- Function: the third wheel in a servo's gear train; it drives the steel pinion on which it is mounted.
- Meshes with a 13-tooth pinion, module 0.3, 25 degrees, shift +0.2, 8.8 mm away, at 3.46 : 1.
- Mounted from above on thirteen stub teeth, 5.06 mm across.
- Space: 2.85 mm high, between the output wheel below and the cover's bearing boss above. The gear may lift by 0.25 mm in use. The output shaft's surface is 7.95 mm from the axis.
- Worst load: 0.55 N m, when the robot's joint jams. 207 rpm, greased.
- 50,000 pieces a year.

Width is what this wheel needs. The 45 teeth carry 0.55 / 0.00683 = 81 N, so at 2.2 mm the load is 81 / (2.2 x 0.3) = 123 MPa before tooth form, and I estimate 260 MPa at the root with one tip loaded. Half-hard brass C360 yields at 310. At half the width it would fail. At 2.2 mm, 0.3 mm of space is left below and 0.1 above with the gear lifted.

The teeth have the pinion's 25 degree angle and a shift of +0.1, which thickens their roots. The wheel is 14.2 mm across and stays 0.87 mm off the output shaft.

It is turned from bar and hobbed. The 5.0 mm bore is plain, as the harder stub teeth cut their own grip. A 0.2 chamfer underneath starts the press.

The model, in FreeCAD:

```python
"""Third wheel."""

import math

import FreeCAD as App
import Part
from FreeCAD import Vector


class Gear:
    def __init__(self, module, teeth, shift, pressure_angle, thinned, topped=0):  # thinned: for backlash; topped: off the diameter, for a land
        self.module = module
        self.teeth = teeth
        self.shift = shift
        self.pressure_angle = pressure_angle
        self.thinned = thinned
        self.topped = topped


THIRD_WHEEL = Gear(0.3, 45, 0.1, 25, 0.01)
STUB_CHAMFER = 0.2
THIRD_T = 2.2
THIRD_BORE = 5


def polar(radius, degrees):
    return Vector(radius * math.cos(math.radians(degrees)), radius * math.sin(math.radians(degrees)), 0)


def tip_d(gear):
    return gear.module * (gear.teeth + 2 + 2 * gear.shift) - gear.topped


def tooth_gaps(gear):
    """All gaps of an involute gear that has a tooth on +X."""
    alpha = math.radians(gear.pressure_angle)
    pitch_r = gear.module * gear.teeth / 2
    base_r, root_r = pitch_r * math.cos(alpha), pitch_r - (1.25 - gear.shift) * gear.module
    start_r, end_r = max(base_r, root_r), tip_d(gear) / 2 + 0.05
    middle = 180 / gear.teeth

    def flank(radius, side):
        roll = math.acos(min(1, base_r / radius))
        tooth = (math.pi / 2 + 2 * gear.shift * math.tan(alpha) - gear.thinned / gear.module) / gear.teeth
        tooth += math.tan(alpha) - alpha - math.tan(roll) + roll
        return polar(radius, middle + side * (middle - math.degrees(tooth)))

    edges = []
    for side in (1, -1):
        curve = Part.BSplineCurve()
        curve.interpolate([flank(start_r + (end_r - start_r) * k / 4, side) for k in range(5)])
        edges.append(curve.toShape())
        if root_r < base_r:
            edges.append(Part.makeLine(flank(root_r, side), flank(base_r, side)))
    edges.append(Part.makeLine(flank(root_r, 1), flank(root_r, -1)))
    edges += Part.makePolygon([flank(end_r, 1), polar(end_r + gear.module, middle), flank(end_r, -1)]).Edges
    gap = Part.Face(Part.Wire(Part.sortEdges(edges)[0]))
    return [gap.rotated(Vector(0, 0, 0), Vector(0, 0, 1), 360 * k / gear.teeth) for k in range(gear.teeth)]


wheel = Part.makeCylinder(tip_d(THIRD_WHEEL) / 2, THIRD_T)
wheel = wheel.cut(Part.makeCylinder(THIRD_BORE / 2, THIRD_T))
# The seam of the rim lies in a gap, so that it splits no tooth
wheel = wheel.rotated(Vector(0, 0, 0), Vector(0, 0, 1), 180 / THIRD_WHEEL.teeth)
bore_edges = [
    e for e in wheel.Edges
    if isinstance(e.Curve, Part.Circle)
    and abs(e.Curve.Radius - THIRD_BORE / 2) < 1e-6
    and abs(e.CenterOfMass.z) < 1e-6
]
wheel = wheel.makeChamfer(STUB_CHAMFER, bore_edges)
wheel = wheel.cut([gap.extrude(Vector(0, 0, THIRD_T)) for gap in tooth_gaps(THIRD_WHEEL)])

result = wheel
Part.show(result)
```
